Steadies the sliding rod that links a catamaran's two rudders.

- The rod is stainless, 12 mm in diameter, and slides 30 mm each way at about 15 mm/s.
- Its axis runs parallel to a square aluminium cross tube, 40 x 40 x 2 mm. It lies 32 mm from the tube's flat face and 4 mm below the tube's middle.
- A rudder pin on the rod can push it sideways with 80 N. The pin is 192 mm outboard of the guide's middle at mid-travel, and 222 mm at full travel.
- The next support is 139 mm inboard.
- The place is damp and salty, and nobody will grease it.
- The tube can be reached from its far side.
- Number: four a year.

With the pin so far outboard, the guide carries more than the pin's own force: 80 x (222 + 139) / 139 = 208 N at full travel. Over a 12 mm rod and 16 mm of length that is 1 MPa, which acetal takes dry at this slow speed. So the block is its own bearing, without a bush.

It is milled from acetal, 45 x 28 x 16 mm. The bore is 12.15 mm, to let the rod slide freely. About 7 mm of material remains beyond it, and the two outer corners are rounded to 8 mm.

Two M4 threads enter from the face on the cross tube, 8 mm above and below the rod's level. Long screws through the tube reach them from its far side. The threads are 19 mm deep and stop 7 mm short of the bore, so no screw can touch the rod.

The model, in build123d:

```python
"""Rod guide. x points toward the cross tube, whose face lies at x = 130; y points up, and z runs along the rod, whose axis lies at x = 98, y = 0."""

from build123d import *

def facing(at, out, x_dir=None):
    """A place whose z axis points out of the work."""
    return Plane(at, x_dir=x_dir, z_dir=out).location


FORE = (1, 0, 0)
UNDER = (Align.CENTER, Align.CENTER, Align.MAX)
SIDES = (-1, 1)  # below and above the rod
BEAMS = [(130, 349), (545, 389), (1252, 457)]  # the boat's cross tubes: x of the aft face, height of the middle
STOCK_X = 58
TILLER_ARM = 40
ROD_X = STOCK_X + TILLER_ARM
ROD_D = 12
STEERING_BLOCK = (28, 16)
STEERING_BOLT_Z = 8


def holes(d, depth, *places):
    with Locations(*places):
        Cylinder(d / 2, depth, align=UNDER, mode=Mode.SUBTRACT)


def pierce(d, reach, *places):
    """Holes that go as far to both sides of their places."""
    with Locations(*places):
        Cylinder(d / 2, 2 * reach, mode=Mode.SUBTRACT)


def steering_outline(aft, thick):
    """The block from its outer end, at x = aft, to the cross tube's face, with its two threads."""
    with BuildSketch() as sketch:
        with Locations((aft, 0)):
            Rectangle(BEAMS[0][0] - aft, STEERING_BLOCK[0], align=(Align.MIN, Align.CENTER))
        fillet(sketch.vertices().group_by(Axis.X)[0], 8)
    extrude(sketch.sketch, thick)
    holes(4, 19, *[facing((BEAMS[0][0], side * STEERING_BOLT_Z, thick / 2), FORE) for side in SIDES])


with BuildPart() as part:
    steering_outline(ROD_X - 13, STEERING_BLOCK[1])
    pierce(ROD_D + 0.15, 20, Pos(ROD_X, 0))

result = part.part
```
